Two of these, 262 mm to each side of the machine's middle, carry the sliding front bumper of a driverless field machine. Each runs through two bronze bearings of 35.6 mm bore with wiper seals for a 35 mm shaft. Taking the front bearing's outer face as zero, the rear bearing's outer face is 640 mm behind. The bumper is a steel tube of 50 mm diameter, whose rear surface rests 250 mm ahead and may be pushed back to zero. A washer held by an M12 bolt at the shaft's rear end stops the outward travel.

A 400 N push on the bumper's tip, 952 mm from the machine's middle, must still slide it. People may also lean on it with 1,000 N. Mist, mud and washing are constant. Demand is 100 a year.

The seals ask for 35 mm and a smooth surface that stays smooth in mist and mud. Polished 304 stainless bar gives both, without a plating that stones could chip.

A push at the tip twists the bumper, and the two shafts share 400 N × 952 mm, or 190 N m each. That is 45 MPa in a 35 mm bar. Leaning on the tip with 1,000 N is worse. The nearer shaft takes 1,000 × 1,214 / 524 = 2.3 kN at about 285 mm from the bearing, which is at most 157 MPa and still below the yield of 304, about 200 MPa.

The length adds up from the neighbours: 640 mm through the bearings, 250 mm of travel and 20 mm let into the bumper's tube, 910 mm in all. The hole in the tube's wall centres the shaft while it is welded.

The bar is sawn to length and tapped M12, 28 mm deep, at the rear for the stop washer's bolt. It has no shoulders, so it passes through both bearings from the front. A sharp rear edge would cut the wiper seals on the way, so that edge is rounded by 0.3 mm. A nose screwed into the M12 thread, 15 mm long and tapering from 35 to 30 mm, leads the shaft through both seals and is taken out before the stop washer goes on. The rounding also covers the small step that the thread's play leaves between nose and shaft. A long chamfer won't do, since at rest the rear seal grips the last 2 mm of the shaft.

CAD program (CadQuery, mm):

```python
"""Bumper shaft.

Z runs rearward from the shaft's front end, which at rest lies 270 mm ahead of the front bearing's outer face.
The values in Y are places along the machine, from an origin of its own; only their differences matter here.
"""

import cadquery as cq

BUMPER_D = 50
BUMPER_Y = -884
SLIDE_D = 35
STROKE = 250
SLIDE_SINK = 20
SLEEVE_L = 620
SLEEVE_LIP = 10
SLEEVE_Y = BUMPER_Y + BUMPER_D / 2 + STROKE + SLEEVE_LIP
SLIDE_START, SLIDE_END = BUMPER_Y + BUMPER_D / 2 - SLIDE_SINK, SLEEVE_Y + SLEEVE_L + SLEEVE_LIP

length = SLIDE_END - SLIDE_START
result = (
    cq.Workplane("XY")
    .circle(SLIDE_D / 2)
    .extrude(length)
    .faces(">Z")
    .workplane()
    .hole(12, 28)  # M12, for the fitting nose and then the stop washer's bolt
    # the rear edge passes through both wiper seals
    .faces(">Z")
    .edges(cq.selectors.RadiusNthSelector(-1))
    .fillet(0.3)
)
```
